Air for a 7 W radio enters a drone's nose through three louvres, and in a shower so does water. Put something behind them that passes the air and turns the water away. It must also hold the front end of the radio's tray.

x runs forward from the wing's trailing edge, z up from the pod's belly. At x = 455 the nose is about 57 mm wide inside and reaches from z = 21 to 98, with 6 mm corners; it narrows forward. The louvres, each 22 x 1.4 mm, open in its sloping top ahead of x = 460, round z = 90. Two drain slots lie in the floor just ahead of x = 455.

The tray is 38 wide and 0.8 thick, with its underside at z = 96 and its front edge at x = 452. It slides in from behind when the nose is pushed on, and carries about 0.1 kg. We build 400 a year.

A full wall across the nose at x = 455 separates wet from dry. It is bonded all round, so water that runs down its face ends at the drains.

The air passes a window 28 wide, from z = 48 to 58, well below the louvres. A hood slopes forward and down over it at 45° and ends at z = 47, 1 mm below the window's sill. Air turns in under that edge and round the hood's open sides, while drops that fall straight down miss the window. The window has about 265 mm², against some 90 mm² in the louvres, so it doesn't throttle the flow.

Two rails reach back from the wall and take the tray's edges in slots 1.1 mm high, with 0.15 mm free above and below. The slots widen at their mouths, because nobody can see the tray go in.

Wall, hood and rails come out as one PA12 powder print. The hood overlaps its window, so a plain two-part mould that opens along x would not release it. At 0.8 mm the wall is light, and the tray's load is small.

The model, in CadQuery:

```python
"""Nose baffle. A wall between the louvres and the electronics. The air turns up under a hood to its window, and the water runs off to the drains."""

import math
import cadquery as cq

NOSE_WALL = 0.75
DRAFT = 0.6  # degrees, on all that is moulded
SLANT = math.tan(math.radians(DRAFT))
BOND = 0.1  # glue line
PLAY = 0.3  # on the diameter or width of a seat in a sintered piece
BELLY_Z = 114
WING_Z = 307
CHORD = 250
SADDLE_T = 6
NOSE_ROWS = [(360, 46, 0, 128, 8), (392, 43.5, 3, 124, 8), (424, 38, 9.5, 114, 8), (456, 29, 21, 98, 7), (489, 14, 40, 77, 5)]
BAFFLE_X = 455
BAFFLE_T = 0.8
BAFFLE_WINDOW = (28, 48, 58)
BAFFLE_HOOD = 13
TRAY = (90, 38, 0.8)
TRAY_Z = 96
RAIL_X, RAIL_Y, RAIL_T = (440, 452.5), (16.5, 20.5), 1.5  # the nose's baffle carries the tray's front end
PYLON_TOP = WING_Z - SADDLE_T - BELLY_Z


def stretch(rows, k, column):
    """How much a wall's thickness grows across the pod where that column of the rows slopes."""
    a, b = rows[max(k - 1, 0)], rows[min(k + 1, len(rows) - 1)]
    return math.hypot(1, (b[column] - a[column]) / (b[0] - a[0]))


def crowned(x, half, bottom, top, radius):
    """A section across the pod at x, whose top and bottom fall away from the middle by the draft."""
    side = [(half, bottom + half * SLANT), (half, top - half * SLANT)]
    rest = [(0, top), *[(-y, z) for y, z in side[::-1]], (0, bottom)]
    outline = cq.Wire.makePolygon([cq.Vector(*point) for point in side + rest], close=True)
    corners = [v for v in outline.Vertices() if abs(v.X) > half / 2]
    return outline.fillet2D(radius, corners).moved(cq.Location(cq.Plane.named("YZ", (x, 0, 0))))


def hull_section(rows, k, inset):
    x, half, bottom, top, radius = rows[k]
    half, bottom, top = half - inset * stretch(rows, k, 1), bottom + inset * stretch(rows, k, 2), top - inset * stretch(rows, k, 3)
    return crowned(x, half, bottom, top, min(radius - inset, 0.85 * half))


def hull(rows, inset=0):
    """The pod's body through the rows, so much inside its skin."""
    return cq.Workplane(obj=cq.Solid.makeLoft([hull_section(rows, k, inset) for k in range(len(rows))]))


(width, low, high), (rear, front), under, over = BAFFLE_WINDOW, RAIL_X, TRAY_Z - PLAY / 2, TRAY_Z + TRAY[2] + PLAY / 2
rail_bottom = under - RAIL_T - 1

rails = (
    cq.Workplane("XY", origin=((rear + BAFFLE_X) / 2, 0, rail_bottom))
    .pushPoints([(0, side * sum(RAIL_Y) / 2) for side in (-1, 1)])
    .rect(BAFFLE_X - rear, RAIL_Y[1] - RAIL_Y[0])
    .extrude(PYLON_TOP - rail_bottom)
)
# the rails' slots, with their lead-in
slots = (
    cq.Workplane("XZ")
    .polyline([(rear, under - 1), (rear + 3, under), (front, under), (front, over), (rear + 3, over), (rear, over + 1)])
    .close()
    .extrude(TRAY[1] / 2 + PLAY, both=True)
)
wall = (
    cq.Workplane("YZ", origin=(BAFFLE_X, 0, PYLON_TOP / 2))
    .rect(2 * CHORD, PYLON_TOP)
    .extrude(BAFFLE_T)
)
hood = (
    cq.Workplane("XZ", origin=(BAFFLE_X, 0, high + 2))
    .polyline([(0, 0), (BAFFLE_HOOD, -BAFFLE_HOOD), (BAFFLE_HOOD + 0.6, 0.6 - BAFFLE_HOOD), (0, 1.2)])
    .close()
    .extrude(width / 2 + 2, both=True)
)
window = (
    cq.Workplane("YZ", origin=(BAFFLE_X, 0, (low + high) / 2))
    .rect(width, high - low)
    .extrude(BAFFLE_T)
    .edges("|X")
    .fillet(4)
)

result = (
    rails.cut(slots)
    .union(wall)
    .union(hood)
    .cut(window)
    .intersect(hull(NOSE_ROWS, NOSE_WALL + BOND))
)
```
